We need the lowest diagonal member of a four-legged steel tower. It runs from an anchored lug at the middle of a face up to a corner leg.

Take the lower bolt as datum. The upper bolt is 1,778 mm away, and both are M16. The member lies flat against 12 mm steel at each end. The next face of the tower comes close, so anything standing h mm off the seating plane may reach no more than 40 − h mm past a bolt.

Rotor thrust puts up to 3 kN into it, in tension or compression. Storm gusts are not calculated yet, so design for 30 kN. It stands outdoors for 20 years without repainting. The same piece must serve on the outside and the inside of the face. We need 96 a year.

Compression decides this part. A flat bar would buckle, so I use a rolled S355 angle, L70 x 6. Its least radius of gyration is about 13.7 mm, which gives a slenderness of 1,778 / 13.7 = 130 and a buckling load near 99 kN. An L50 x 6 would buckle at about 35 kN, too close to the 30 kN asked for.

The angle is sawn, drilled and hot-dip galvanised. It has one 18 mm hole at each end, 1,778 mm apart, and runs 35 mm past each. The holes lie 32 mm from the toe and 32 mm from the standing flange, so a socket fits over the bolt head.

Both ends are sawn at 45°. The flat flange keeps its full length round the bolt, while the standing flange falls back and clears the next face. The two ends mirror each other, so one piece fits outside and inside.

The model, in FreeCAD:

```python
"""Ground brace. The same piece serves outside and inside the face."""

import math
import FreeCAD as App
import Part
from FreeCAD import Vector

CLEAR = {6: 6.6, 8: 9, 10: 11, 12: 13.5, 16: 18, 20: 22, 24: 28}
TOWER_H = 29280
FOOT_W, HEAD_W = 3400, 660  # over the legs' heels
NODES = (950, 2250, 3620, 5030, 6460, 7900, 9380, 10900, 12400, 13900, 15400, 16900, 18370, 19830, 21290, 22750, 24200, 25550, 26830, 28030, 29150)
FOOT_T = 30
LEG_ENDS = (FOOT_T, 11650, 23480, TOWER_H)
LEG_GAUGE = (92, 80, 70)  # heel to the line of brace bolts
BRACE_W, BRACE_T, BRACE_END = (70, 60, 50), 6, 35
FIRST_WELDED_BAY = 16
SHOE_Z = 100  # where the lowest braces meet

TAPER = (FOOT_W - HEAD_W) / 2 / TOWER_H
LEG_SLANT = math.sqrt(1 + 2 * TAPER**2)
LEG = App.Placement(Vector(-FOOT_W / 2, -FOOT_W / 2, 0), App.Rotation(Vector(-1, 1, 0), math.degrees(math.atan(TAPER * math.sqrt(2)))))  # the near left leg: z along its heel
FACE = App.Placement(Vector(0, -FOOT_W / 2, 0), App.Rotation(Vector(1, 0, 0), 90 - math.degrees(math.atan(TAPER))))  # the near face: y up its slope, z outward


def section_at(z):
    return sum(z > end for end in LEG_ENDS[1:-1])


def along_leg(z):
    return round(z * LEG_SLANT)


def node(k):
    """The bolt of a node on the left leg, in the face's plane."""
    bolt = Vector(LEG_GAUGE[section_at(NODES[k])], 0, along_leg(NODES[k]))
    spot = FACE.inverse().multVec(LEG.multVec(bolt))
    return Vector(spot.x, spot.y, 0)


def brace_line(bay):
    """Lower bolt, crossing and upper bolt of the outer brace, which rises to the right. Bay -1 is the V at the ground."""
    upper = node(bay + 1)
    top = Vector(-upper.x, upper.y, 0)
    low = node(bay) if bay >= 0 else Vector(0, SHOE_Z, 0)
    return low, low + (top - low) * (low.x / (low.x - top.x)), top


def angle_bar(w, span, holes):
    """An angle along x, its flat flange on z = 0 and its standing flange at +y; the bolts lie on the x axis, from 0 to span. The ends are sawn at 45 degrees, to clear the next face."""
    heel = (w + BRACE_T) / 2
    start, end = -BRACE_END, span + BRACE_END
    side = Part.makePolygon([
        Vector(start, heel - w, 0),
        Vector(end, heel - w, 0),
        Vector(end - w, heel - w, w),
        Vector(start + w, heel - w, w),
        Vector(start, heel - w, 0),
    ])
    bar = Part.Face(side).extrude(Vector(0, w, 0))
    bar = bar.cut(Part.makeBox(end - start, w - BRACE_T, w - BRACE_T, Vector(start, heel - w, BRACE_T)))
    for x in holes:
        bar = bar.cut(Part.makeCylinder(CLEAR[16] / 2, BRACE_T, Vector(x, 0, 0)))
    return bar


bay = -1

low, crossing, top = brace_line(bay)
span = round((top - low).Length)
holes = sorted({0, round((crossing - low).Length), span}) if bay < FIRST_WELDED_BAY else [0] * (bay == FIRST_WELDED_BAY)

result = angle_bar(BRACE_W[section_at(NODES[bay + 1])], span, holes)
Part.show(result)
```
